Screwed upright to the back of a television, a pair of these hangs it on a wall mount's plate, and they must fit hole spacings of 200 to 400 mm for M6 or M8 screws. Heights count from the plate's middle: its edges are 2 mm thick and lie 79 mm up and down, and a tapped tab, 30 mm wide and 5 mm thick, sits across this part with its top 12 mm below the lower edge, for a locking screw 4.5 mm behind that edge. Each carries 245 N and about 9 N m of bending at the upper edge when tilted down, has to be hung without sight of the plate, and should stay under 480 mm long; 120,000 a year.

A channel gives a flat face for the screen and two legs for hooking on. I fold it from 2 mm S355 strip in a progressive die: 30 mm wide, 16 mm deep and 430 mm long.

Nine holes at 15 mm pitch run from 195 down to 75 mm, and three 39 mm slots lie near the foot. The top hole and the lowest slot give 400 mm; other pairs give the smaller spacings. All are 8.5 mm wide for M8.

The hook is a notch in both legs, 3 mm wide for the 2 mm edge and 5 mm deep. Below it, a lead-in at 60 degrees from level guides the rail home blind. The notch leaves legs 8 mm deep, and the lowest round hole lies at the same height. The modulus there is about 58 mm³, so 9 N m gives 155 MPa.

The legs rest on the plate 8.5 mm behind the screen's face, which leaves 6.5 mm for screw heads. A step in them seats the tab for welding.

The model, in FreeCAD:

```python
"""TV rail. The face for the television lies on z = 0, and the legs stand up from it."""

from math import radians, tan
import FreeCAD as App
import Part
from FreeCAD import Vector

COAT = 0.1
BEND_R = 2
THIN = 2
PLATE_H = 158
RAIL_L = 430
RAIL_W = 30
RAIL_DEPTH = 16
RAIL_TOP = 210
RAIL_TIP, RAIL_TAPER, RAIL_R, SEAT = 7, 62, 3, 8.5  # at the seat, the legs lie on the plate's lower lip
VESA_D = 8.5  # M6 and M8 screws of VESA 200 x 200 to 600 x 400
HOLE_PITCH, RAIL_SLOT, RAIL_SLOT_PITCH, RAIL_FOOT = 15, 39, 44.5, 10
RAIL_HOLES = [RAIL_TOP - HOLE_PITCH * i for i in range(1, 10)]
RAIL_SLOTS = [RAIL_TOP - RAIL_L + RAIL_FOOT + RAIL_SLOT / 2 + RAIL_SLOT_PITCH * i for i in range(3)]
HOOK_PLAY, THROAT, NOTCH_R = 0.5, 5, 1  # the hook over the top lip
HOOK_RAMP, HOOK_TIP_R, HOOK_LIFT = 60, 1.5, 10  # its lead-in, from level, is too steep to rest on; so far lifted, it clears the lip
TAB_T = 5
TAB_UNDER = -(PLATE_H / 2 + HOOK_LIFT + 2 + TAB_T)  # so low, it passes under the lower lip before the hook meets the top one


def rounded(corners, width):
    """Prism across the rail, its side through corners (y, z) or (y, z, radius)."""
    points = [Vector(-width / 2, c[0], c[1]) for c in corners]
    prism = Part.Face(Part.makePolygon(points + points[:1])).extrude(Vector(width, 0, 0))
    for y, z, r in [c for c in corners if len(c) == 3]:
        corner = Vector(0, y, z)
        edge = min(prism.Edges, key=lambda e: e.CenterOfMass.distanceToPoint(corner))
        prism = prism.makeFillet(r, [edge])
    return prism


def leg_outline():
    """Edge of a rail's leg from top to bottom, as (height, depth behind the face, radius)."""
    top, throat, slope = PLATE_H / 2 + COAT, SEAT + THIN + HOOK_PLAY, tan(radians(HOOK_RAMP))
    return [(RAIL_TOP, RAIL_TIP, RAIL_R), (RAIL_TOP - RAIL_TAPER, RAIL_DEPTH),
            (top - THROAT - (RAIL_DEPTH - throat) * slope, RAIL_DEPTH, HOOK_TIP_R),
            (top - THROAT, throat, NOTCH_R), (top, throat, NOTCH_R), (top, SEAT - HOOK_PLAY, NOTCH_R),
            (TAB_UNDER, SEAT, NOTCH_R), (TAB_UNDER, RAIL_DEPTH, NOTCH_R), (RAIL_TOP - RAIL_L, RAIL_DEPTH, RAIL_R)]


def trough(width, floor, radius):
    """Bar as long as the rail, from floor up to the rail's depth, its two long lower edges rounded."""
    bar = Part.makeBox(width, RAIL_L, RAIL_DEPTH - floor, Vector(-width / 2, RAIL_TOP - RAIL_L, floor))
    edges = [e for e in bar.Edges if e.BoundBox.YLength > RAIL_L / 2 and e.CenterOfMass.z < floor + 0.01]
    return bar.makeFillet(radius, edges)


def slot(v):
    """Upright slot through the face, centred at height v."""
    r, h = VESA_D / 2, (RAIL_SLOT - VESA_D) / 2
    a, b = Vector(r, v + h, 0), Vector(-r, v + h, 0)
    c, d = Vector(-r, v - h, 0), Vector(r, v - h, 0)
    outline = Part.Wire([
        Part.Arc(a, Vector(0, v + h + r, 0), b).toShape(),
        Part.LineSegment(b, c).toShape(),
        Part.Arc(c, Vector(0, v - h - r, 0), d).toShape(),
        Part.LineSegment(d, a).toShape(),
    ])
    return Part.Face(outline).extrude(Vector(0, 0, THIN))


# the folded channel
inside = trough(RAIL_W - 2 * THIN, THIN, BEND_R)
rail = trough(RAIL_W, 0, BEND_R + THIN).cut(inside)

# the legs' outline
rail = rail.common(rounded([(RAIL_TOP - RAIL_L, 0), (RAIL_TOP, 0)] + leg_outline(), RAIL_W))

# screw holes and slots
holes = [Part.makeCylinder(VESA_D / 2, THIN, Vector(0, v, 0)) for v in RAIL_HOLES]
slots = [slot(v) for v in RAIL_SLOTS]

result = rail.cut(holes + slots).removeSplitter()
Part.show(result)
```
